A laser scanner on a welding head looks out through a round protective glass. Spatter spoils the glass, so it is changed on site with one small key. Design the piece that holds it in.

- The datum is the glass's centre. The glass is 36 mm across and 2 mm thick. It lies on a 1 mm rubber ring in a seat 2.8 mm deep, in a flat aluminium face.
- The scanner needs the middle 30 mm free.
- The face has two M3 threads, 8 mm deep, at 24 mm to the left and right of the centre.
- The face ends 32 mm to the left and right, 28 mm above and 37 mm below. A neighbouring block stands against one side, so nothing may overhang.
- Hot spatter and light knocks.
- 40 are needed each year.

Glass and rubber together are 3 mm high in a 2.8 mm seat. A flat plate screwed down on the face therefore squeezes the rubber by 0.2 mm and seals the glass, and it can't be overtightened onto the glass because it stops on the face.

The frame is 1.5 mm DC01 sheet, which takes hot spatter where a plastic would melt. Its 30 mm opening leaves the scanner's view free and covers a 3 mm rim of the glass all round.

At 58 x 42 mm it stays 3 mm inside the face at both sides and covers the seat's edge by 3 mm above and below. The corners have 6 mm radii so that they don't catch gloves. Two holes of 3.6 mm suit M3 button screws, which leave 6.5 mm of an 8 mm screw in the thread.

It is a single laser cut with no bends, then tumbled and painted.

CAD program (FreeCAD, mm):

```python
"""Window frame. Holds the spatter window on its seal; two screws free the glass for changing."""

import math

import FreeCAD as App
import Part
from FreeCAD import Vector

CLEAR = {3: 3.4, 4: 4.5, 5: 5.5, 6: 6.6, 8: 9, 10: 11, 12: 13.5}
WINDOW_OPEN = 30
WINDOW_PITCH = 48
WINDOW_FRAME = (58, 42, 1.5)
DOWN = Vector(0, 0, -1)


def bolt_circle(pcd, n, z=0, start=0):
    angles = [math.radians(start + 360 * k / n) for k in range(n)]
    return [Vector(pcd / 2 * math.cos(a), pcd / 2 * math.sin(a), z) for a in angles]


def drill(shape, places, d, depth):
    return shape.cut([Part.makeCylinder(d / 2, depth, p, DOWN) for p in places])


length, width, t = WINDOW_FRAME
frame = Part.makeBox(length, width, t, Vector(-length / 2, -width / 2, 0))
frame = frame.makeFillet(6, [e for e in frame.Edges if abs(e.Length - t) < 1e-6])
frame = drill(frame, [Vector(0, 0, t)], WINDOW_OPEN, t)
frame = drill(frame, bolt_circle(WINDOW_PITCH, 2, t), CLEAR[3] + 0.2, t)

result = frame
Part.show(result)
```
